We need the removable nose of a small camera drone, 2,000 a year, which closes the front of the fuselage, lets a camera look out and cooling air in, and takes sun and knocks from landing on grass. Measured from the lens axis and the fuselage's front rim, the rim reaches 56 mm to each side, 59 mm up and 69 mm down; a spigot 1.5 mm inside that outline stands 22 mm forward and narrows to 50.2 mm to each side, 53.3 mm up and 60.6 mm down at its front end, with M3 threads at its top and bottom 10 mm ahead of the rim. The lens is 14 mm across and ends 106 mm ahead of the rim, the camera's side screws sit 91 mm ahead and must be reachable with the nose on, and a frame 63 mm wide, from 23 mm below the axis to 19 mm above with its corners cut 9 mm, ends 79 mm ahead, from where a floor 43 mm wide, 26 mm below the axis, narrows to 34 mm at 93 mm; stay within 120 mm.

The shell has to slip over the spigot, clear the frame and end just ahead of the lens, so I make it 108 mm long. ASA stands sunlight without paint, and at 2,000 a year an injection mould is worth having.

The outline continues the fuselage at the rim and narrows all the way to a blunt tip 34 mm wide. That taper lets the part leave the mould along its length without added draft. The wall is 1.2 mm, which leaves about 0.3 mm of play over the spigot.

The tip has a window of 26 x 25 mm. The 14 mm lens covers only part of it, and air enters round the rest. Two 3.4 mm holes take the M3 screws at top and bottom. Two 5 mm holes in the sides let a driver reach the camera's screws. All four face across the mould's opening direction, so they are drilled afterwards in a jig, which saves slides in the tool.

The part in CadQuery (millimetres):

```python
"""Nose shell. X is to the aircraft's left, Y aft and Z up; the fuselage's front rim lies at y = -150, and the lens axis at x = 0, z = -32."""

import math
import cadquery as cq

DRAFT = 1.5
FOAM_DRAFT = 2
FUSELAGE = [
    (-258, 17, -50, -14, -32, 2.8, 2.8),
    (-255, 23, -55, -9, -32, 2.6, 2.6),
    (-248, 29, -61, -3, -32, 2.5, 2.5),
    (-235, 34, -68, 3, -32, 2.4, 2.4),
    (-200, 45, -84, 16, -32, 2.4, 2.4),
    (-150, 56, -101, 27, -32, 2.6, 2.5),
    (-110, 62, -111, 33, -33, 2.9, 3.0),
    (-70, 65, -116, 36, -35, 3.0, 3.4),
    (0, 66, -116, 38, -35, 3.0, 3.6),
    (130, 66, -116, 38, -35, 3.0, 3.6),
    (220, 63, -108, 37, -30, 3.0, 3.6),
    (300, 54, -88, 36, -22, 2.7, 3.6),
    (400, 42, -57, 35, -8, 2.3, 3.5),
    (490, 31, -27, 37, 6, 2.6, 3.3),
    (550, 26, -11, 41, 15, 3.2, 3.2),
]
NOSE_TIP = FUSELAGE[0][0]
NOSE_RIM = -150
NOSE_SCREW_Y = -160  # one on the spine and one on the keel line
NOSE_STATIONS = (NOSE_TIP, -256.5, -254, -250, -244, -235, -222, -205, -186, -172, NOSE_SCREW_Y, NOSE_RIM)
NOSE_WALL = 1.2
NOSE_WINDOW = (26, 25)
CAMERA_ACCESS = 5  # a driver reaches the camera's screws through the shell
CAMERA_Y = -241
CAMERA_Z = -32
M3_CLEAR = 3.4


def sin(angle):
    return math.sin(math.radians(angle))


def cos(angle):
    return math.cos(math.radians(angle))


def tan(angle):
    return math.tan(math.radians(angle))


def pocket(plane, width, length, depth, radius=1.5, slope=FOAM_DRAFT):
    """The room of a moulded pocket: its floor lies on the plane, and it widens along the normal."""
    mouth = cq.Plane(plane.toWorldCoords((0, 0, depth)), plane.xDir, plane.zDir * -1)
    flare = 2 * depth * tan(slope)
    return (
        cq.Workplane(mouth)
        .rect(width + flare, length + flare)
        .extrude(depth, taper=slope)
        .edges(-cq.selectors.PerpendicularDirSelector(plane.zDir))
        .fillet(radius)
    )


def station(y):
    """The row of FUSELAGE at y, on curves that pass through the rows and never overshoot them."""
    k = min(max(sum(r[0] <= y for r in FUSELAGE) - 1, 0), len(FUSELAGE) - 2)
    h = FUSELAGE[k + 1][0] - FUSELAGE[k][0]
    t = (y - FUSELAGE[k][0]) / h

    def rate(j, i):
        j = min(max(j, 0), len(FUSELAGE) - 2)
        return (FUSELAGE[j + 1][i] - FUSELAGE[j][i]) / (FUSELAGE[j + 1][0] - FUSELAGE[j][0])

    def slope(j, i):
        p, q = rate(j - 1, i), rate(j, i)
        return 2 * p * q / (p + q) if p * q > 0 else 0

    return [(1 + 2 * t) * (1 - t) ** 2 * FUSELAGE[k][i] + t * (1 - t) ** 2 * h * slope(k, i)
            + t * t * (3 - 2 * t) * FUSELAGE[k + 1][i] + t * t * (t - 1) * h * slope(k + 1, i) for i in range(1, 7)]


def skin_point(y, angle, inset=0):
    """A point of the left side, at an angle from -90 (keel) to 90 (spine)."""
    half, bottom, top, mid, above, below = station(y)
    high, n = (top - mid, above) if angle > 0 else (mid - bottom, below)
    r = (abs(cos(angle)) ** n + abs(sin(angle)) ** n) ** (-1 / n)
    x = (half - inset) * r * cos(angle)
    return cq.Vector(x, y, mid + (high - inset - x * tan(DRAFT)) * r * sin(angle))


def skin_edge(y, inset=0, shift=0):
    points = [skin_point(y, angle, inset) + cq.Vector(0, shift, 0) for angle in range(-90, 91, 15)]
    ways = [
        cq.Vector(1, 0, tan(DRAFT)) * (points[1] - points[0]).Length,
        cq.Vector(-1, 0, tan(DRAFT)) * (points[-1] - points[-2]).Length,
    ]
    return cq.Edge.makeSpline(points, tangents=ways, parameters=list(range(len(points))), scale=False)


def full_section(y, inset=0, shift=0):
    edge = skin_edge(y, inset, shift)
    return cq.Wire.assembleEdges([edge, edge.mirror("YZ")])


def crest_plane(y, angle):
    """The plane that touches the spine (90) or the keel line (-90) at y, with its normal outward."""
    along = skin_point(y + 1, angle) - skin_point(y - 1, angle)
    return cq.Plane(skin_point(y, angle), (1, 0, 0), cq.Vector(1, 0, 0).cross(along) * angle)


NOSE_SCREWS = [crest_plane(NOSE_SCREW_Y, angle) for angle in (90, -90)]


def nose_outside():
    return cq.Solid.makeLoft([full_section(y) for y in NOSE_STATIONS])


def nose_inside():
    sections = []
    for y in (*NOSE_STATIONS[:-1], NOSE_RIM + 2):
        slope = math.atan((station(y + 0.5)[0] - station(y)[0]) / 0.5)
        sections.append(full_section(y, NOSE_WALL * math.cos(slope), NOSE_WALL * (1 if y == NOSE_TIP else math.sin(slope))))
    return cq.Solid.makeLoft(sections)


def nose_window():
    """The camera looks through it, and the cooling air comes in round the camera."""
    return pocket(cq.Plane((0, NOSE_TIP - 1, CAMERA_Z), (1, 0, 0), (0, 1, 0)), *NOSE_WINDOW, 4, 3, 3)


NOSE_HOLES = [
    *((plane, M3_CLEAR) for plane in NOSE_SCREWS),
    *((cq.Plane((s * station(CAMERA_Y)[0], CAMERA_Y, CAMERA_Z), (0, 1, 0), (s, 0, 0)), CAMERA_ACCESS) for s in (1, -1)),
]
NOSE_HOLE_DEPTH = 5

nose = cq.Workplane(obj=nose_outside()).cut(cq.Workplane(obj=nose_inside())).cut(nose_window())
for plane, d in NOSE_HOLES:
    nose = nose.cut(cq.Workplane(plane).workplane(offset=-NOSE_HOLE_DEPTH).circle(d / 2).extrude(2 * NOSE_HOLE_DEPTH))

result = nose
```
